- Outer plate of the bracket that carries two swing-down support legs at one end of a tracked machine. A like plate stands 110 mm behind it and takes half of every load.
- Datum: machine's centreline and floor.
- Leg pivots: tubes of 85 mm outside diameter at 265 mm to each side, 215 mm high.
- Leg cylinders: bosses of 72 mm outside diameter at 250 mm to each side, 370 mm high.
- Between the plates lie two strips. The floor strip's underside is 165 mm high. The upper strip's top is 356 mm high in the middle and rises to 388 at 175 mm to each side.
- Worst load on this plate: each cylinder boss is pushed toward the centre with 90 kN, and each pivot tube pulled outward with 90 kN, both sides at once.
- Outdoors, in rubble and slurry. 240 a year.

The two pairs of forces bend the plate between left and right: 90 kN × 155 mm = 14 kNm. I cut it from 12 mm S355. In the middle it is 205 mm deep, so 12 × 205² / 6 = 84 cm³ and about 165 MPa, before the strips help.

Laser cutting gives the outline and all four holes in one go, and 240 plates a year don't justify a tool. The holes are 0.4 mm larger than tubes and bosses, so these drop in and are welded.

The outline is drawn taut round the holes: 58 mm radius at the pivots and 50 at the cylinders, which leaves 15 and 14 mm of plate beside them. Below, the edge runs 8 mm under the floor strip. Above, it is hollowed to a 420 mm radius and stays 6 to 12 mm over the upper strip. Both ledges give a fillet weld its seat.

CAD program (CadQuery, mm):

```python
"""Bracket face."""

import math
import cadquery as cq

CUT_PLAY = 0.4
LINK_TUBE = 85
SMALL_BOSS = 72
LEG_ROOT = (265, 215)
LEG_CYL_FOOT = (250, 370)
BRACKET_T = 12


def sin(degrees):
    return math.sin(math.radians(degrees))


def cos(degrees):
    return math.cos(math.radians(degrees))


def polar(r, angle, centre=(0, 0)):
    return centre[0] + r * cos(angle), centre[1] + r * sin(angle)


def chained(runs):
    """The outline of straight runs (start, end) that tangent arcs join."""
    outline = cq.Workplane("XY").moveTo(*runs[0][0])
    for (_, b), (c, _) in zip(runs, runs[1:] + runs[:1]):
        outline = outline.lineTo(*b).tangentArcPoint(c, relative=False)
    return outline.close()


def taut(*circles):
    """An outline drawn taut, anticlockwise, round circles (x, y, r). A negative r is a hollow curve."""
    runs = []
    for (x0, y0, r0), (x1, y1, r1) in zip(circles, circles[1:] + circles[:1]):
        way = math.degrees(math.atan2(y1 - y0, x1 - x0) + math.asin((r0 - r1) / math.hypot(x1 - x0, y1 - y0)))
        runs.append((polar(r0, way - 90, (x0, y0)), polar(r1, way - 90, (x1, y1))))
    return chained(runs)


(rx, rz), (ux, uz) = LEG_ROOT, LEG_CYL_FOOT
plate = (
    taut((rx, rz, 58), (ux, uz, 50), (0, 782, -420), (-ux, uz, 50), (-rx, rz, 58))
    .extrude(BRACKET_T)
    .faces(">Z")
    .workplane(origin=(0, 0, 0))
    .pushPoints([(-rx, rz), (rx, rz)])
    .hole(LINK_TUBE + CUT_PLAY)
    .faces(">Z")
    .workplane(origin=(0, 0, 0))
    .pushPoints([(-ux, uz), (ux, uz)])
    .hole(SMALL_BOSS + CUT_PLAY)
)

result = plate
```
